Rear cover of an 80 mm robot joint, used indoors; 1,000 a year. Heights run rearward from the motor housing's face; x, y and angles are seen from the rear, about the axis.

- Inside: a 77.5 mm round part centres the cover.
- Four M2 standoffs: tops at 11.3 mm, on a 73 mm circle from 10.5 degrees.
- Bearing: 17 × 23 × 4 mm, from 8 mm; guides a 17 mm cable tube ending at 11.5 mm.
- Heat pad, 14 × 21 mm at (−23.1, 0.5): needs a flat floor at 12.8 mm.
- Power plugs, 10.2 × 5.2 mm, rising to 18 mm: (−14.0, 23.7) and (−19.6, 19.4), at 128°.
- Sockets, tops at 11.6 mm, plugged from behind: 6 × 4 mm at (−6.8, 25.3) and (−0.7, 27), 105°; 5 × 2.9 mm at (7.9, 27), 69° and (14.1, 24.1), 57°; 4 × 2.9 mm at (28.9, 11.4), 54°.
- Lamps: (29.1, −0.7) and (14.6, −30.2).

The cover is also the heat sink for the pad, so it is aluminium. I turn it from 6061-T6 bar, 80 mm across and 14 mm long, with a wall and a floor of 1.2 mm. The bore is 77.6 mm, a sliding fit over the part inside.

A 25.4 mm boss holds the bearing in a bonded seat, behind which a 2 mm lip leaves a 19.6 mm opening for the cables.

The connectors stand in groups, so three windows serve them: a long one for the power plugs and the two 6 mm sockets, one for the two 5 mm sockets, and a 6.6 × 4.8 mm one for the last. Their corners are rounded to 1.4 mm for the cutter. They are milled while the floor is still thick and open when the inside is cleared, so the thin floor isn't cut unsupported.

Four lugs, 2.7 mm thick, land on the standoffs and take countersunk M2 screws. Two 2 mm holes show the lamps.

The model, in FreeCAD:

```python
"""Rear cover."""

from math import acos, cos, degrees, hypot, radians, sin

import FreeCAD as App
import Part
from FreeCAD import Vector

BODY_D = 80
PROJECTION = 14.5  # the joint's output face to the outer ring of its main bearing
RING_L = 14.5
FLANGE_T = 3
HOUSING_L = 23
COVER_L = 14
BOLT_R = 36.5  # cover screws
EDGE = 0.5  # chamfer on the end faces
LEAD = 0.3  # chamfer at seams, and lead-in of seats and spigots
FINE = 0.2  # broken edge
SEAT_PLAY = 0.02  # on the diameter of ball bearings that are bonded in
CLEAR = {1.6: 1.8, 2: 2.2, 2.5: 2.7, 3: 3.5}
SUNK_HEAD = {1.6: (3.2, 0.9), 2: (4.48, 1.3)}  # countersunk, M2 to ISO 10642: head, key
TUBE_BEARING = (17, 23, 4)  # 6703
COVER_ANGLES = [10.5 + 90 * k for k in range(4)]
BOARD_UNDER = 6.7
STANDOFF_L = 4
BATTERY_SOCKET = (28.9, 11.4, 54)
COVER_BORE, COVER_T, COVER_HOLE = 77.6, 1.2, 19.6
COVER_BOSS_D, BEARING_UNDER = 25.4, 2
LUG_R, LUG_BLEND = 3, 2.2
WINDOW_R = 1.4
LONG_WINDOW = [(-27.4, 21.5), (-19, 10.7), (-7.4, 19.8), (3.7, 22.7), (1.1, 32.4), (-11.6, 29), (-15.5, 30.8)]
BUS_WINDOW = [(4, 23.6), (10.5, 21.4), (15.6, 17.9), (19.7, 23.9), (13.1, 28.3), (12, 30), (6.6, 32)]
SMALL_WINDOW = (*BATTERY_SOCKET, 6.6, 4.8)  # x, y, angle, length, width
LAMP_D, LAMPS = 2, [(29.1, -0.7), (14.6, -30.2)]
RING_Z = PROJECTION
FLEX_Z = RING_Z + RING_L
HOUSING_Z = FLEX_Z + FLANGE_T
COVER_Z = HOUSING_Z + HOUSING_L
REAR_Z = COVER_Z + COVER_L
BOARD_TOP = REAR_Z - BOARD_UNDER
TUBE_BEARING_Z = REAR_Z - BEARING_UNDER - TUBE_BEARING[2]
LUG_Z = BOARD_TOP + STANDOFF_L - COVER_Z


def polar(r, angle, z=0):
    return Vector(r * cos(radians(angle)), r * sin(radians(angle)), z)


def chamfered(section):
    """The corners of a half section, given as (radius, z) or (radius, z, chamfer)."""
    points = []
    for k, (r, z, *size) in enumerate(section):
        for other in (section[k - 1], section[(k + 1) % len(section)]) if size else ():
            share = size[0] / hypot(other[0] - r, other[1] - z)
            points.append((r + (other[0] - r) * share, z + (other[1] - z) * share))
        if not size:
            points.append((r, z))
    return points


def polygon(points):
    return Part.Face(Part.makePolygon(points + points[:1]))


def half_section(section):
    return polygon([Vector(r, 0, z) for r, z in chamfered(section)])


def countersunk(place, depth, d=2):
    down = Vector(0, 0, -1)
    hole_r, head_r = CLEAR[d] / 2, SUNK_HEAD[d][0] / 2
    hole = Part.makeCylinder(hole_r, depth, place, down)
    return hole.fuse(Part.makeCone(head_r, hole_r, head_r - hole_r, place, down))


COVER_FLOOR, COVER_SEAT, COVER_SEAT_R = COVER_L - COVER_T, TUBE_BEARING_Z - COVER_Z, (TUBE_BEARING[1] + SEAT_PLAY) / 2
COVER_SECTION = [
    (COVER_BORE / 2, 0, LEAD), (BODY_D / 2, 0, FINE), (BODY_D / 2, COVER_L, EDGE), (COVER_HOLE / 2, COVER_L, LEAD),
    (COVER_HOLE / 2, COVER_L - BEARING_UNDER), (COVER_SEAT_R, COVER_L - BEARING_UNDER), (COVER_SEAT_R, COVER_SEAT, LEAD),
    (COVER_BOSS_D / 2, COVER_SEAT), (COVER_BOSS_D / 2, LUG_Z), (COVER_BORE / 2, LUG_Z)]


def cover_pocket():
    """The floor of the cover, between its wall, the four lugs and the bearing boss."""
    blend_at = COVER_BORE / 2 - LUG_BLEND
    reach = LUG_R + LUG_BLEND
    turn = degrees(acos((BOLT_R**2 + blend_at**2 - reach**2) / (2 * BOLT_R * blend_at)))

    def blend(angle, lug):
        """Ends and middle of a blend, from the wall to the lug."""
        centre = polar(blend_at, angle, LUG_Z)
        wall = polar(COVER_BORE / 2, angle, LUG_Z)
        side = lug + (centre - lug) * (LUG_R / reach)
        middle = centre + (wall - centre + side - centre).normalize() * LUG_BLEND
        return wall, middle, side

    edges = []
    for angle in COVER_ANGLES:
        lug = polar(BOLT_R, angle, LUG_Z)
        wall_1, middle_1, side_1 = blend(angle - turn, lug)
        wall_2, middle_2, side_2 = blend(angle + turn, lug)
        edges += [
            Part.Arc(wall_1, middle_1, side_1).toShape(),
            Part.Arc(side_1, polar(BOLT_R - LUG_R, angle, LUG_Z), side_2).toShape(),
            Part.Arc(side_2, middle_2, wall_2).toShape(),
            Part.Arc(wall_2, polar(COVER_BORE / 2, angle + 45, LUG_Z),
                     polar(COVER_BORE / 2, angle + 90 - turn, LUG_Z)).toShape(),
        ]
    depth = COVER_FLOOR - LUG_Z
    pocket = Part.Face(Part.Wire(edges)).extrude(Vector(0, 0, depth))
    return pocket.cut(Part.makeCylinder(COVER_BOSS_D / 2, depth, Vector(0, 0, LUG_Z)))


def windows():
    x, y, angle, length, width = SMALL_WINDOW
    rotation = App.Rotation(Vector(0, 0, 1), angle)
    small = [Vector(x, y, LUG_Z) + rotation.multVec(Vector(i * length / 2, j * width / 2, 0))
             for i, j in ((-1, -1), (1, -1), (1, 1), (-1, 1))]
    outlines = [[Vector(px, py, LUG_Z) for px, py in points] for points in (LONG_WINDOW, BUS_WINDOW)]
    cutters = []
    for points in outlines + [small]:
        block = polygon(points).extrude(Vector(0, 0, COVER_L))
        cutters.append(block.makeFillet(WINDOW_R, [e for e in block.Edges if e.BoundBox.ZLength > 1]))
    return cutters


cover = half_section(COVER_SECTION).revolve(Vector(0, 0, 0), Vector(0, 0, 1), 360)
cover = cover.cut(cover_pocket())
for window in windows():
    cover = cover.cut(window)
for x, y in LAMPS:
    cover = cover.cut(Part.makeCylinder(LAMP_D / 2, COVER_L, Vector(x, y, 0)))
cover = cover.removeSplitter()

# rims of the windows and lamp holes on the rear face
rims = [e for e in cover.Edges
        if e.BoundBox.ZMin > COVER_L - 0.01 and hypot(e.CenterOfMass.x, e.CenterOfMass.y) > 1]
cover = cover.makeChamfer(FINE, rims)

for angle in COVER_ANGLES:
    cover = cover.cut(countersunk(polar(BOLT_R, angle, COVER_L), COVER_L - LUG_Z))

result = cover.removeSplitter()
Part.show(result)
```
